At the lower end of a drone motor's spinning bell, this part finishes the rim and supports the magnets from below. Heights are from the motor's mounting face. The bell's steel ring is 27.5 mm outside and 25.6 mm inside, and ends at 4.6 mm. Fourteen magnets inside it, poles alternating, lie between 22.4 and 25.56 mm diameter with their lower faces at 5.1 mm.

The fixed stator inside is 22 mm across. Below, the motor's fixed feet are 3 mm high out to 11.2 mm radius and then fall away at 25°. The bell turns at 29,000 rpm in dusty air, and 800 are needed a year.

This ring must not be steel, which would bridge magnets of opposite polarity and short part of their flux. Aluminium 6061-T6 is non-magnetic and light. Spinning at 29,000 rpm, its rim moves at about 42 m/s, and the hoop stress is only 2700 × 42² = 5 MPa.

It is turned from tube in one chucking, so spigot and rim are concentric, and then anodised. The spigot is 25.56 mm in diameter, which leaves 0.04 mm for glue in the steel ring. It rises 0.5 mm to the magnets' lower faces and gives them a ledge about 1 mm wide.

The bore is 23.6 mm, 0.8 mm clear of the stator all round. The lower face lies at 3.1 mm. At the bore the feet have already fallen to 2.7 mm, so nearly 0.4 mm stays open there, and the gap widens outward. The rim matches the steel ring's 27.5 mm and has a 0.3 mm chamfer at its lower edge.

The part in build123d (millimetres):

```python
"""End ring."""

from build123d import *

BELL_D = 27.5
RING_BORE = 25.6
GLUE_PLAY = 0.04
END_Z = 3.1
RING_Z = 4.6
END_BORE, END_EDGE = 23.6, 0.3
STATOR_Z = 5.1


def section(points):
    """A half section (radius, height) for a revolve about z."""
    with BuildSketch(Plane.XZ, mode=Mode.PRIVATE) as half:
        Polygon(*points, align=None)
    return half.sketch


rim, spigot, bore = BELL_D / 2, (RING_BORE - GLUE_PLAY) / 2, END_BORE / 2
with BuildPart() as ring:
    revolve(section([(bore, END_Z), (rim - END_EDGE, END_Z), (rim, END_Z + END_EDGE), (rim, RING_Z), (spigot, RING_Z), (spigot, STATOR_Z), (bore, STATOR_Z)]))

result = ring.part
```
